The stern frame's two base beams need tying together at their forward ends, and its hydraulic power pack has to stand between them. One part should do both and bolt to the deck rails.

Datum: centreline, and the forward pair of rail holes. The rails have M10 threads at ±245 mm, at 0 and 240 mm aft. The beams are welded aluminium box, 80 mm wide, centred at ±305 mm; they start 40 mm ahead of the datum and run aft on top of your part. The pack weighs 19 kg and has M8 screws at ±180 mm, 20 and 210 mm aft, put in from above. The next crossplate starts 410 mm aft. The deck is 55 mm below.

With the frame swung out, the beams pull up with 1.5 kN in all. Open deck, salt water. Twelve a year.

A single flat plate does all three jobs: tie, pump base and bolting flange. It is 5052-H32, 9.53 mm thick, 315 x 720 mm.

The width carries it 15 mm past each beam's outer side, which leaves a ledge for the weld. The rail bolts have 11 mm clearance holes 20 mm inboard of the beams. An M10 head is 16 mm across, so it clears the beam by 12 mm, and the 1.5 kN uplift reaches the bolts over a very short lever. That is under 400 N a bolt before any prying.

The pack's screws go straight into the plate. At this thickness an M8 thread has seven turns, so no nuts are needed underneath, and a screw tip that comes through has 55 mm of air below.

All eight holes are laser-cut with the outline; four are then tapped. The program draws those four at the thread's 8 mm, so the cutting file must have them at 6.8 mm, or the M8 tap finds no metal. The plate is painted after the beams are welded on.

CAD program (CadQuery, mm):

```python
"""Pump tray. x runs aft, and the brief's datum, the forward pair of rail holes, is at x = 5450; y is from the centreline, and the rails' top is at z = 1350."""

import cadquery as cq

THICK = 9.53
RAIL_TOP = 1350
RAIL_BOLT_Y = 245
PUMP_TRAY_X, PUMP_TRAY_BOLTS = (5410, 5725), (5450, 5690)
SIDES = (-1, 1)

PUMP_FEET = [(x, s * 180) for s in SIDES for x in (5470, 5660)]

tray = (
    cq.Workplane("XY", origin=(sum(PUMP_TRAY_X) / 2, 0, RAIL_TOP))
    .rect(PUMP_TRAY_X[1] - PUMP_TRAY_X[0], 720)
    .extrude(THICK)
    .edges("|Z")
    .fillet(6)
)

rail_holes = (
    cq.Workplane("XY", origin=(0, 0, RAIL_TOP))
    .pushPoints([(x, s * RAIL_BOLT_Y) for x in PUMP_TRAY_BOLTS for s in SIDES])
    .circle(11 / 2)
    .extrude(THICK)
)
foot_holes = (
    cq.Workplane("XY", origin=(0, 0, RAIL_TOP))
    .pushPoints(PUMP_FEET)
    .circle(8 / 2)
    .extrude(THICK)
)

result = tray.cut(rail_holes).cut(foot_holes)
```
